Stops a detachable aircraft wing from sliding off its spar, and lets go when a thumb presses its inner end.

- Datum: the wing joint at the upper skin; x outboard, z up.
- Pivot: a 2 mm pin at x −8, z −4, across the clip.
- Spring: 5 mm outside, under the inner end at x −17.5, its upper end at z −1.7. It pushes with 1.6 N at rest.
- Pocket in the fixed side: 19.8 mm wide, reaching to x −25. Its edge at the joint supports the clip at z −2.5.
- Catch on the wing: a wall from the joint to x 3, top at z −2.5, with a chamfered edge. Beyond it the wing has room for the clip to x 11 and down to z −5.4; this pocket is 19.8 mm wide at the joint and narrows at 28.5° on both edges. The wing arrives and leaves at 28.5° to x, in the plane of the skin.
- The clip may turn 15°. Shut, it must lie flush with the skin.
- Load: allow 10 N of pull outboard, a 0.25 kg wing at 4 g.
- Outdoors, worked by hand at every flight. 200 a year.

Ten newtons is little for a hook this wide; what matters is that it shuts by itself and cannot be pulled open. I print it in PETG on its side, so the layers run round the hook and do not split it off, and the pivot bore stands upright. The lower edge of the tip then rises at only 28.5° from the bed, so it needs support.

The plate is 33 mm long, 19 wide and 2.5 thick, which brings its top flush when it rests on the pocket's edge. The hook drops to z −4.6, so it overlaps the catch by 2.1 mm. At 15° it rises 2.9 mm and clears. Its holding face lies level with the pivot, so the wing's pull has almost no lever to open it.

From the nose a ramp runs down to the hook, and the arriving catch lifts the clip without a thumb. The outer end narrows at 28.5° on both edges, so the wing can slide past it, and one clip fits either side. A shallow round seat holds the spring. Three 2 mm holes go through the inner end.

CAD program (OpenSCAD, mm):

```openscad
// Wing clip.

$fn = 96;

FIT = 0.3;  // play of the pivot bore on its pin, and gap between hook and catch
SPRING_D = 5;
SPAR_SWEEP = 28.5;
CLIP_W = 19;
CLIP_T = 2.5;
CLIP_IN = 23.5;
CLIP_OUT = 9.5;
CLIP_PIVOT = [-8, -4];
CLIP_PIN_D = 2;
CLIP_DOTS_X = -16;
CLIP_DOT_PITCH = 5.7;
CLIP_DOT_D = 2;
CLIP_SPRING_X = -17.5;
CATCH_T = 3;
HOOK_DROP = 4.6;
SPRING_POCKET = 0.8;
CLIP_NOSE = 0.9;
HOOK_L = 1.2;

hook = CATCH_T + FIT;
eps = 0.01;

// The clip from above; its tip narrows at the spar's sweep, so that the wing slides off past it.
module clip_outline() {
    half = CLIP_W / 2;
    tip_half = half - CLIP_OUT * tan(SPAR_SWEEP);
    polygon([
        [-CLIP_IN, -half], [0, -half], [CLIP_OUT, -tip_half],
        [CLIP_OUT, tip_half], [0, half], [-CLIP_IN, half]
    ]);
}

// The clip from the side, with its hook and pivot.
module clip_profile() {
    difference() {
        union() {
            polygon([
                [-CLIP_IN, 0], [CLIP_OUT, 0], [CLIP_OUT, -CLIP_NOSE],
                [hook + HOOK_L, -HOOK_DROP], [hook, -HOOK_DROP],
                [hook, -CLIP_T], [-CLIP_IN, -CLIP_T]
            ]);
            translate(CLIP_PIVOT) circle(d = CLIP_PIN_D + 4);
        }
        translate(CLIP_PIVOT) circle(d = CLIP_PIN_D + FIT);
    }
}

module clip() {
    difference() {
        intersection() {
            rotate([90, 0, 0])
                linear_extrude(CLIP_W + 2, center = true) clip_profile();
            linear_extrude(20, center = true) clip_outline();
        }

        // spring pocket
        translate([CLIP_SPRING_X, 0, -CLIP_T - eps])
            cylinder(d = SPRING_D + 0.4, h = SPRING_POCKET + eps);

        // dots
        for (i = [-1:1])
            translate([CLIP_DOTS_X, i * CLIP_DOT_PITCH, -CLIP_T - 1])
                cylinder(d = CLIP_DOT_D, h = CLIP_T + 2);
    }
}

clip();
```
